A slide weighing 1.15 kg with its load runs on two horizontal 5 mm hardened rods at up to 120 mm/s, lightly oiled, in solvent vapour. Four bearing shoes guide it, two on top of the upper rod and two under the lower, so 2400 are needed a year. From the rod's axis, the rail that holds the rod ends 0.5 mm toward the shoe and leaves the rest of the rod free. The slide's seat for the shoe is 6 mm in front of the axis, with two M3 threads 12 mm apart, 7.5 mm out from the axis; a ledge or a set screw backs the shoe 11.5 mm out. A fixed wall stands 4 mm behind the axis. Each shoe takes up to about 120 N square to the rod, upright or fore and aft, while the slide stands still, and the lower ones must be adjustable toward their rod.

The shoe slides on hardened steel with little oil, so acetal suits: low friction, and no harm from the usual solvents. Fore and aft the groove offers only a flank 1.6 mm high, so 120 N over 30 x 1.6 mm makes 2.5 MPa, which acetal bears easily at standstill.

It is a half bush, because the rail holds the other side of the rod. The block starts 0.9 mm from the axis, 0.4 mm clear of the rail's edge, and still wraps enough of the rod to guide it fore and aft as well as up and down. The groove is cut 0.03 mm off centre for running play.

Two screws pass through from the back. Their heads sink into 1.8 mm pockets, because only 0.6 mm is left to the wall behind. The 3.6 mm holes let the shoe shift toward its rod before it is clamped, but only by 0.15 mm: then the 5.7 mm button heads meet the sides of their 6 mm pockets. If the spacing of rods and threads strays by more than that, the pockets must be 6.3 mm wide, which frees the holes' whole 0.3 mm. The shape is symmetrical along the rod, so one piece, turned over, serves all four places. It is milled from bar, with a ball cutter for the groove.

The model, in CadQuery:

```python
"""Shoe. Half bush that runs on a guide rod, whose axis is its X axis."""

import cadquery as cq

ROD_D = 5
ROD_Y = 59
SHOE = (30, 10.6)
SHOE_Y = (53, 62.4)
SHOE_GAP, SHOE_PLAY, SHOE_SCREW_PITCH, SHOE_SCREW_Z = 0.9, 0.03, 12, 7.5
SHOE_HOLE, SHOE_POCKET, SHOE_POCKET_DEPTH = 3.6, 6, 1.8

y = (SHOE_Y[0] - ROD_Y, SHOE_Y[1] - ROD_Y)
screws = [(SHOE_SCREW_Z, x) for x in (-SHOE_SCREW_PITCH / 2, SHOE_SCREW_PITCH / 2)]

rod = cq.Workplane("YZ").center(0, SHOE_PLAY).circle(ROD_D / 2).extrude(SHOE[0], both=True)

shoe = (
    cq.Workplane("XY", origin=(0, y[0], SHOE_GAP))
    .box(SHOE[0], y[1] - y[0], SHOE[1], centered=(True, False, False))
    .cut(rod)
    .copyWorkplane(cq.Workplane("ZX", origin=(0, y[1], 0)))
    .pushPoints(screws)
    .cboreHole(SHOE_HOLE, SHOE_POCKET, SHOE_POCKET_DEPTH)
)

result = shoe
```
